Design the piece that hangs one side of a driven axle under a cart's frame.

- Datum: the top face of the axle's seat plate, midway between its two bolts. The plate is 116 mm long and 50 wide.
- Two M10 bolts come up through the seat at 41 mm each side of the datum. They are tightened from below, with no spanner above.
- Two frame tubes, 20 mm wide, cross overhead. Their centres are 120 mm each side, their undersides 108.5 mm up. Both are steel.
- Load: 2,160 N upward from the seat, shared by both tubes; 2,440 N when the crates stand off-centre. The axle's own brake adds 500 N along the cart, either way, at the rail, 139 mm below the datum.
- A motor of 106 mm diameter lies parallel to the axle, its centre 126 mm behind and 13 mm below the datum. It must stay clear.
- Wet greenhouse; 800 needed yearly.

The load has to spread from a flat seat to two tubes 240 mm apart, so I fold one strip of 6 mm S355 into a hat, 55 mm wide. It is laser cut and takes four bends of 10 mm inside radius; its feet lie flat under the tubes for welding.

The legs lean outward. They start 66 mm from the middle, which leaves about 6 mm to the motor, and still reach the tubes at 120.

Each leg takes 1,220 N from off-centre crates. Braking adds 500 x 247.5 / 240 = 516 N to one of them, 1,736 N in all, while its tube pushes the foot inward with 250 N. At the seat's edge this gives (1,736 x 62 - 250 x 105.5) / 330 = 246 MPa. Through a bolt hole, if the seat gave no support, it would be (1,736 x 79 - 250 x 105.5) / 254.4 = 435 MPa, past the yield of 355. Seat and welded feet lower it, but a load test with the braking force applied has to prove that.

The two 12.6 mm holes take the pilots of M10 weld nuts, so the bolts need no second spanner. They are drilled after bending, which keeps them round so close to the bends.

CAD program (CadQuery, mm):

```python
"""Drive bracket."""

import math

import cadquery as cq

DECK_Z = 300
DECK_T = 1.5
AXLE_Z = 115
CROSS_H = 40
FRAME_TOP = DECK_Z - DECK_T
CROSS_Z = FRAME_TOP - CROSS_H
BRACKET_SPAN = 120  # from the drive axle to the crossmember on each side
BRACKET_T = 6
BRACKET_R = 10
BRACKET_W = 55
BRACKET_FLOOR = 66
BRACKET_FOOT = 36
SEAT_T = 8
SEAT_BOLT = 41
WELD_NUT = {6: (11, 5, 8), 10: (17, 8, 12.5)}  # DIN 929: across flats, height, pilot
TUBE_D = 54

BRACKET_Z = AXLE_Z + TUBE_D / 2 + SEAT_T
BRACKET_H = CROSS_Z - BRACKET_Z
FOOT_START = BRACKET_SPAN - BRACKET_FOOT / 2
FOOT_END = BRACKET_SPAN + BRACKET_FOOT / 2

# corners of the strip's two skins, either side of its middle line
bend = math.atan2(BRACKET_H - BRACKET_T, FOOT_START - BRACKET_FLOOR)
miter = BRACKET_T / 2 * math.tan(bend / 2)
lower = [
    (BRACKET_FLOOR + miter, 0),
    (FOOT_START + miter, BRACKET_H - BRACKET_T),
    (FOOT_END, BRACKET_H - BRACKET_T),
]
upper = [
    (BRACKET_FLOOR - miter, BRACKET_T),
    (FOOT_START - miter, BRACKET_H),
    (FOOT_END, BRACKET_H),
]
half = lower + upper[::-1]
BRACKET_LINE = half + [(-x, z) for x, z in half[::-1]]


def at_bend(edge):
    """Whether an edge lies at a bend, not at the end of a foot."""
    return abs(edge.Center().x) < BRACKET_SPAN


bracket = (
    cq.Workplane("XZ")
    .polyline(BRACKET_LINE)
    .close()
    .extrude(BRACKET_W / 2, both=True)
)
# inside of the bends, then outside
bracket = bracket.edges("|Y and (not (>Z or <Z))").filter(at_bend).fillet(BRACKET_R)
bracket = bracket.edges("|Y and (>Z or <Z)").filter(at_bend).fillet(BRACKET_R + BRACKET_T)

bolt_holes = (
    cq.Workplane("XY")
    .rarray(2 * SEAT_BOLT, 1, 2, 1)
    .circle((WELD_NUT[10][2] + 0.1) / 2)
    .extrude(BRACKET_T)
)

result = bracket.cut(bolt_holes)
```
